Under a drone, a flat tray for battery and payload hangs between four leg struts, and this part joins one strut to the tray. The datum is the point where the strut's axis meets the level of the tray's underside. The strut is a 16 mm laminate tube that leans 20° from upright, its top inward. The tray has a hole for an M3 bolt 26 mm inward of the datum. At 1.7 g battery and payload pull down with 83 N and the tray itself with 2 N, shared by four. The strut must not be drilled, and the tray's height is set at assembly. The same part serves all four legs, outdoors; 2,000 are needed a year.

An undrilled strut and an adjustable height call for a clamp that grips by friction. I mould a slit collar with a shelf in PA6-GF30, along the strut's axis, and drill the 16 mm seat in a jig.

The collar is 22 mm across and reaches 26 mm down the strut. Two ears on its inner side take an M3 bolt 13.5 mm from the axis. With a bolt pull of 300 N and friction of 0.2 it holds about 2 × 0.2 × 300 = 120 N, against 21 N of load.

The shelf is 4 mm thick and tilted by 20° to the collar, so the tray lies flat on it. It bridges the slit: the ears flex only below it, where the bolt sits 20.5 mm down. Beside the collar the shelf is 17 mm wide, and its stress is 21 × 15 / 45 = 7 MPa. The part is symmetrical about the slit, so one mould serves every leg.

CAD program (build123d, mm):

```python
"""Tray clamp."""

import math
from build123d import *

STRUT_D = 16
SPLAY = 20
COLLAR_D, COLLAR_EAR, COLLAR_HALF, COLLAR_BOLT, SLIT = 22, 18.5, 6, 13.5, 3.5
FLANGE_T = 4
CLAMP_L, CLAMP_BOLT, CLAMP_REACH = 26, 20.5, 26
Y = (0, 1, 0)
Z = (0, 0, 1)
NZ = (0, 0, -1)
CUT, KEEP = Mode.SUBTRACT, Mode.INTERSECT


def tan(degrees):
    return math.tan(math.radians(degrees))


def level(z):
    return Plane.XY.offset(z)


def rect(u0, u1, v0, v1, r=0):
    return [(u0, v0, r), (u1, v0, r), (u1, v1, r), (u0, v1, r)]


def centred(length, width, r=0, at=(0, 0)):
    return rect(at[0] - length / 2, at[0] + length / 2, at[1] - width / 2, at[1] + width / 2, r)


def sketch(outline):
    """A closed outline of corners (u, v) or (u, v, radius)."""
    corners = [p[:2] for p in outline]
    area = sum(a[0] * b[1] - a[1] * b[0] for a, b in zip(corners, corners[1:] + corners[:1]))
    with BuildSketch(mode=Mode.PRIVATE) as drawn:
        Polygon(*(corners if area > 0 else corners[::-1]), align=None)
        for r in sorted({p[2] for p in outline if len(p) > 2 and p[2]}):
            fillet([drawn.vertices().sort_by_distance((*p[:2], 0))[0] for p in outline if p[2:] == (r,)], r)
    return drawn.sketch_local


def pad(plane, outline, amount, taper=0, mode=Mode.ADD, both=False):
    """Extrudes an outline from a plane, or from each of several; with a taper it narrows as it goes."""
    for depth in (amount, -amount) if both else (amount,):
        with BuildPart(mode=Mode.PRIVATE) as feature:
            extrude(sketch(outline), depth, dir=Z)
            if taper:
                draft(feature.faces().filter_by(Plane.XY, reverse=True), Plane.XY, math.copysign(taper, depth))
        add([feature.part.moved(p.location) for p in (plane if isinstance(plane, list) else [plane])], mode=mode)


def boss(points, way, d, length, taper=0, mode=Mode.ADD):
    """Round bosses that start at the points."""
    standing = (Align.CENTER, Align.CENTER, Align.MIN)
    with Locations(*[Plane(origin=p, z_dir=way) for p in points]):
        if taper:
            Cone(d / 2, d / 2 - length * tan(taper), length, align=standing, mode=mode)
        else:
            Cylinder(d / 2, length, align=standing, mode=mode)


def holes(points, way, d, depth, taper=0):
    boss(points, way, d, depth, taper, CUT)


def spot(place, *point):
    """Where a point of a placed piece lies."""
    return tuple((place * Pos(*point)).position)


def aim(place, way):
    """Where a direction of a placed piece points."""
    return tuple((place * Pos(*way)).position - place.position)


LEVELLED = Rot(0, SPLAY, 0)


def strut_collar(start, length, ear_side):
    """A drafted collar along -z, slit between the two ears for its clamp bolt."""
    boss([(0, 0, start)], NZ, COLLAR_D, start + length, 0.6)
    pad(level(start), rect(*sorted((ear_side * 6, ear_side * COLLAR_EAR)), -COLLAR_HALF, COLLAR_HALF, 1.2), -start - length, 0.6)
    pad(level(-length), rect(*sorted((0, ear_side * (COLLAR_EAR + 1))), -SLIT / 2, SLIT / 2), start + length, 0.6, CUT)


def collar_bore(length, depth, bolt, ear_side, drilled):
    """The strut's seat from the collar's mouth, and the bolt hole across the ears."""
    if drilled:
        holes([(0, 0, -length)], Z, STRUT_D, depth)
        holes([(ear_side * COLLAR_BOLT, -8, -bolt)], Y, 3.4, 16)
    else:
        holes([(0, 0, -length)], Z, STRUT_D - 0.3, depth, 0.6)


def level_flange(outline):
    """A flange that lies level when the collar leans; its edges follow the collar's axis."""
    with BuildPart(mode=Mode.PRIVATE) as flange:
        pad(level(16), outline, -30, 0.6)
        pad(Plane(LEVELLED), centred(120, 120), -FLANGE_T, mode=KEEP)
    add(flange.part)
    pad(Plane(LEVELLED), centred(120, 120), 30, mode=CUT)


drilled = True

with BuildPart() as clamp:
    strut_collar(10, CLAMP_L, -1)
    level_flange([(-3, -9), (-3, 9), (-32, 7, 5), (-32, -7, 5)])
    collar_bore(CLAMP_L, CLAMP_L + 10, CLAMP_BOLT, -1, drilled)
    if drilled:
        holes([spot(LEVELLED, -CLAMP_REACH, 0, 0)], aim(LEVELLED, NZ), 3.4, FLANGE_T)

result = clamp.part
```
